- Cools a 4 kW motor: it draws air in through a grille behind it and throws it outward, where a cowl turns it forward along the motor's fins.
- Speed: 2,900 rpm, continuously.
- Datum: shaft axis and the shaft's 25 mm shoulder, which stops the part.
- Shaft: 20 mm, with a flat 8.5 mm from the axis. A circlip sits 22 mm behind the shoulder.
- Ahead: the motor's fixed end shield, 4 mm from the shoulder.
- Around: the cowl, 194 mm inside as far as about 31 mm behind the shoulder, then narrowing to its end wall 56.5 mm behind. The grille's openings lie within 137 mm diameter.
- Surroundings: air up to 40 °C, dust and splashing.
- Yearly quantity: 5,000.

Air arrives along the axis and must leave at the rim, so this is a radial fan: a disc on the motor's side with blades that face the grille. Glass-filled polypropylene is light, does not rust and moulds in one shot.

- **Diameter:** 160 mm leaves 17 mm to the cowl for the air to turn forward. The rim runs at 24 m/s; a spinning ring then sees about 1,130 × 24² = 0.65 N/mm², which is little for this plastic.
- **Blades:** nine, straight and radial, standing up to 29.5 mm above the disc. They thin from 2.4 to 1.4 mm, so the mould opens along the axis. Their inner edges slope back to the hub and leave an open eye for the incoming air.
- **Roots:** 1.2 mm radii, against cracks.
- **Hub:** 22 mm long, to fill the space between shoulder and circlip.
- **Bore:** D-shaped, so the flat drives it, and moulded 0.1 mm tight so that it cannot rattle.

CAD program (CadQuery, mm):

```python
"""Fan."""

import math

import cadquery as cq

ROOT_R = 1.2  # where the blades meet the disc and the hub
FAN_R = 80
FAN_H = 32
FAN_HUB = 22
FAN_WALL = 2.5
FAN_BORE = 20
FAN_FLAT = 8.5
FAN_FIT = 0.1
BLADES = 9


def fan_seat():
    """The fan's D bore, tight on the shaft."""
    r = (FAN_BORE - FAN_FIT) / 2
    y = math.sqrt(r**2 - FAN_FLAT**2)
    return cq.Workplane("XY").moveTo(FAN_FLAT, -y).threePointArc((-r, 0), (FAN_FLAT, y)).close()


def is_root(edge):
    """True for the edges where a blade meets the plate or the hub."""
    z = edge.Center().z
    kind = edge.geomType()
    if kind == "LINE":
        return abs(z - FAN_WALL) < 0.01
    if kind == "CIRCLE":
        return abs(z - (FAN_HUB - 6)) < 0.01
    return True


def fan_body():
    hub = FAN_BORE / 2 + 3.2
    side = (
        cq.Workplane("XZ")
        .polyline([(hub - 1, 1), (FAN_R - 1.5, 1), (FAN_R - 2, FAN_H), (45, FAN_H), (hub + 2, FAN_HUB - 6), (hub - 1, FAN_HUB - 6)])
        .close()
        .extrude(2, both=True)
    )
    blade = (
        cq.Workplane("YZ")
        .polyline([(-1.2, 1), (1.2, 1), (0.7, FAN_H), (-0.7, FAN_H)])
        .close()
        .extrude(FAN_R)
        .intersect(side)
    )
    fan = (
        cq.Workplane("XZ")
        .polyline([(0, 0), (FAN_R, 0), (FAN_R - 0.1, FAN_WALL), (hub, FAN_WALL), (hub - 0.4, FAN_HUB), (0, FAN_HUB)])
        .close()
        .revolve(360, (0, 0, 0), (0, 1, 0))
        .edges(
            cq.selectors.BoxSelector(
                (-hub - 1, -hub - 1, FAN_WALL - 0.5), (hub + 1, hub + 1, FAN_WALL + 0.5), boundingbox=True
            )
        )
        .fillet(1.5)
    )
    for i in range(BLADES):
        fan = fan.union(blade.rotate((0, 0, 0), (0, 0, 1), i * 360 / BLADES))
    return fan.edges().filter(is_root).fillet(ROOT_R)


result = fan_body().cut(fan_seat().extrude(FAN_HUB))
```
